A phenolic handwheel turns the steel spindle of a valve. This part sits in the wheel's hub and passes the hand's torque to the spindle, so that the plastic carries neither the key nor the clamping force.

Interfaces, with heights from the spindle's shoulder upwards:
- Spindle: Ø9.98 mm up to 20.5 mm, on a Ø11.98 shoulder.
- Key: 3 mm wide, 16 mm long with round ends, between 2 and 18 mm; it stands 1.2 mm out of the shaft.
- Clamping: an M4 screw presses a Ø16 washer down at 21 mm.
- Wheel: the hub is Ø26, from 0 to 21 mm, and is moulded round this part.

Loads are 10 N m of torque, which may come as 294 N sideways on the handle, 64 mm above the shoulder. The part works in hall air at -40 to 150 °C and must not rust. Production is 600 wheels a year, with one in each.

Torque enters through a narrow key and has to leave through weak plastic, so the part is a steel sleeve with a much larger outside. At the key, 10 N m gives 10,000 / 5 = 2 kN on 13 x 1.2 mm, or 128 MPa, which steel bears. At the Ø18 outside the same torque is 1,110 N spread over 1,190 mm², under 1 MPa. Knurling gives the plastic its grip.

The sleeve is 21 mm long, the hub's full height. The washer and the spindle's shoulder therefore clamp steel only, and the phenolic cannot creep and loosen the screw. The length also spreads the tilt from the handle: 6 × 294 × 53.5 / (18 × 21²) + 294 / (18 × 21) = 13 MPa on the plastic.

The keyway is 3.04 mm wide, runs right through so that it can be broached, and leaves 2.6 mm of wall.

I turn it from 11SMnPb30, which cuts quickly but rusts, hence 5 µm of zinc. The masked bore keeps its 0.02 mm clearance and needs grease against rust.

The part in build123d (millimetres):

```python
"""Hub insert."""

from build123d import *

SHAFT_D = 10
KEY_HUB = 1.4
KEYWAY = 3.04
HUB_H = 21
INSERT_D = 18


def ring(outside, inside, height, z=0):
    with BuildPart() as p:
        with BuildSketch(Plane.XY.offset(z)):
            Circle(outside / 2)
            if inside:
                Circle(inside / 2, mode=Mode.SUBTRACT)
        extrude(amount=height)
    return p.part


with BuildPart() as p:
    add(ring(INSERT_D, SHAFT_D, HUB_H))  # knurled
    Box(SHAFT_D / 2 + KEY_HUB, KEYWAY, HUB_H, align=(Align.MIN, Align.CENTER, Align.MIN), mode=Mode.SUBTRACT)

result = p.part
```
